The computer of a rover goes up into a narrow tower from below, and needs a carrier. Datum: centre of the computer's hole pattern, on the tower's rear wall.

Computer: 85 x 56 mm, 4 W, M2.5 holes 58 mm (vertical) x 49 mm, its back 7 mm off the wall. It carries two more boards. The outermost has its back 33.2 mm off the wall and two extra holes, 84 mm below the datum and 49 mm apart. All weigh about 0.12 kg.

Tower: 73 mm wide inside, its middle 1.25 mm to the left of the datum as one faces the boards. Two rails, 3 mm wide, leave a 3.0 mm gap to the wall and run from the tower's foot, 32 mm below the datum, to 32.5 mm above it. The lid's underside is 34 mm below the datum.

The lid offers two downward M3 threads, 49.2 mm below the datum, 6 mm off the wall and 44.5 mm either side of the tower's middle. Fingers must reach USB plugs from 54.5 mm downward. Quantity: one.

Warm boards sit on this part all day, so it is PETG, printed on its back with the posts upward.

A plate 2.4 mm thick and 72.4 mm wide runs in the 3.0 mm gap, with 0.3 mm play on each face and at each edge. The upper corners are cut by 4 mm, so it finds the rails by feel.

Four posts hold the computer 7 mm off the wall, and two tall ones support the outer board's lower end at 33.2 mm. All six take M2.5 inserts, since the stack will come apart for repair.

Below the tower nothing guides the plate, so two ribs about 10 mm deep stiffen it there. Lugs 4 mm thick reach out from them to the lid's threads. They meet the lid as the sled arrives, and so set its height. Between the ribs the plate is cut away 39 mm wide from 46.5 mm down, which leaves room for fingers at the USB plugs.

CAD program (CadQuery, mm):

```python
"""Sled. Carries the computer stack up the tower's rails, until its lugs meet the lid.

The origin is the brief's datum: x runs down, y to the right as one faces the boards, z off the wall.
"""

import cadquery as cq

TYRE_D = 130
AXLE_Z = TYRE_D / 2
HOUSING_HALF = 26
HOUSING_DROP = 3
HOUSING_Z = AXLE_Z - HOUSING_DROP
CHASSIS_TOP = HOUSING_Z + HOUSING_HALF
M3_WIDE = 3.8
SMALL_INSERT_D = 3.5
SMALL_INSERT_L = 4
BOX_H = 99
BOX_TOP = CHASSIS_TOP + BOX_H
RIB_T = 2.4
RIB_H = 15.2
BOARD_T = 1.6
TOWER_Y = -76
TOWER_W = 79
TOWER_D = 56
TOWER_WALL = 3
TOWER_REAR = TOWER_Y + TOWER_D / 2
TOWER_X = TOWER_W / 2 - TOWER_WALL
FLANGE_PITCH = (44.5, 34.5)
STACK_Z = 221
HAT_L = 65
HAT_W = 56
HAT_PITCH = (58, 49)
JACK_PROUD = 2.5
STACK_X = JACK_PROUD / 2
HAT_HOLES = [(s * HAT_PITCH[0] / 2, e * HAT_PITCH[1] / 2) for s in (-1, 1) for e in (-1, 1)]
TONGUE_END, TONGUE_HOLE = 88, 84  # the control board reaches down under the lid, where fingers reach its sockets
TONGUE_HOLES = [(TONGUE_HOLE, e * HAT_PITCH[1] / 2) for e in (-1, 1)]
SLED_T = 2.4
SLED_PLAY = 0.3
SLED_LEAD = 4
SLED_LUG = 4
SLED_RIB = 10
SLED_HOLES = [(s * FLANGE_PITCH[0], TOWER_REAR - TOWER_WALL - SLED_RIB / 2 - 1) for s in (-1, 1)]
SLED_Z = BOX_TOP - RIB_H
SPACERS, COMPUTER_H = (11, 12), 7
RELAY_H = COMPUTER_H + BOARD_T + SPACERS[0]
CONTROL_H = RELAY_H + BOARD_T + SPACERS[1]
USB_END = 54.5


def both(size, middle=0):
    return middle - size / 2, middle + size / 2


def block(xs, ys, zs):
    return cq.Workplane("XY", origin=(min(xs), min(ys), min(zs))).box(
        abs(xs[1] - xs[0]), abs(ys[1] - ys[0]), abs(zs[1] - zs[0]), centered=False
    )


def rods(d, zs, places):
    return cq.Workplane("XY", origin=(0, 0, min(zs))).pushPoints(places).circle(d / 2).extrude(abs(zs[1] - zs[0]))


def slab(w, length, r, zs, at=(0, 0)):
    return (
        cq.Workplane("XY", origin=(*at, min(zs)))
        .box(w, length, abs(zs[1] - zs[0]), centered=(True, True, False))
        .edges("|Z")
        .fillet(r)
    )


top, foot, plate = -HAT_L / 2, STACK_Z - SLED_Z, (SLED_PLAY, SLED_PLAY + SLED_T)
sled = (
    block((top, TONGUE_END), both(2 * (TOWER_X - SLED_PLAY), -STACK_X), plate)
    .edges("|Z and <X")
    .chamfer(SLED_LEAD)
    .edges("|Y and <X")
    .chamfer(0.6)
    .cut(slab(TONGUE_END, HAT_PITCH[1] - 10, 4, plate, (USB_END + TONGUE_END / 2 - 8, 0)))  # room for fingers at the USB plugs
)
for s, (x, y) in zip((-1, 1), SLED_HOLES):
    rib = s * (HAT_W / 2 + 1), s * (HAT_W / 2 + 1 + RIB_T)
    lug_hole = (
        cq.Workplane("YZ", origin=(foot, x - STACK_X, TOWER_REAR - TOWER_WALL - y))
        .circle(M3_WIDE / 2)
        .extrude(SLED_LUG)
    )
    sled = (
        sled.union(block((STACK_Z - BOX_TOP + 2, TONGUE_END), rib, (SLED_PLAY, SLED_RIB)))
        .union(block(both(8, TONGUE_HOLE), (s * HAT_PITCH[1] / 2, rib[1]), (SLED_PLAY, SLED_RIB)))
        .union(block((foot, foot + SLED_LUG), (rib[0], x - STACK_X + s * 5), (SLED_PLAY, SLED_RIB + 1)))
        .cut(lug_hole)
    )
sled = sled.union(rods(6.6, (SLED_PLAY, COMPUTER_H), HAT_HOLES))
sled = sled.union(rods(7.6, (SLED_PLAY, CONTROL_H), TONGUE_HOLES))
for holes, face in ((HAT_HOLES, COMPUTER_H), (TONGUE_HOLES, CONTROL_H)):
    sled = sled.cut(rods(SMALL_INSERT_D, (face - SMALL_INSERT_L - 1.5, face), holes))

result = sled
```
